A toy car's wheel needs a stub axle that turns with it. Measure from the end face of the plastic arm.

Inboard, the axle runs in two 2.2 mm bearings: the end wall, 1.4 mm thick, and a rib whose far face is 7.2 mm in. Between them it passes a 2.4 mm eye. It must not pull out through the rib, and should have 0.25 mm of end play each way. A motor mount begins 10 mm in. Outboard, the wheel has a blind bore of 1.82 to 1.95 mm, 5.8 mm deep, and its inner face runs 0.25 mm off the arm. The axle alone holds the wheel.

The worst landing puts about 71 N on the rim, 6 mm outside the face. Floors may be damp. We need 400,000 a year.

At 400,000 a year a headed pin from wire beats turning: one blow forms the head and no metal is cut away.

The shank is 2 mm, which runs freely in the bearings. The landing acts 6.7 mm from the middle of the end wall and gives 71 × 6.7 / 0.785 = 610 MPa, so soft wire would bend. I take 23MnB4 and harden it to about 34 HRC, near 1,050 MPa. Nickel plating keeps off rust.

The shank is 13.5 mm long: 7.2 mm to the rib's far face, 0.25 mm of play, and 6.05 mm out to the bottom of the wheel's bore. The head is 3.4 mm across, so it cannot pass the rib, and 0.8 mm thick, so it stays clear of the motor mount.

The tip is knurled to 1.98 to 2.05 mm, which keeps it tight in any wheel within limits. A 0.3 mm chamfer starts it in the bore.

The part in CadQuery (millimetres):

```python
"""Axle pin. Its tip is knurled (drawn plain here), and pressed into the wheel.

z = 0 is the underside of the head, 7.45 mm inboard of the arm's end face; the tip points to -z, out toward the wheel.
"""

import cadquery as cq

PIN_D = 2
PIN_L, PIN_HEAD_D, PIN_HEAD_H, PIN_EDGE = 13.5, 3.4, 0.8, 0.3

head = cq.Workplane("XY").circle(PIN_HEAD_D / 2).extrude(PIN_HEAD_H).faces(">Z").edges().fillet(PIN_EDGE)
shank = cq.Workplane("XY").circle(PIN_D / 2).extrude(-PIN_L).faces("<Z").edges().chamfer(PIN_EDGE)

result = head.union(shank)
```
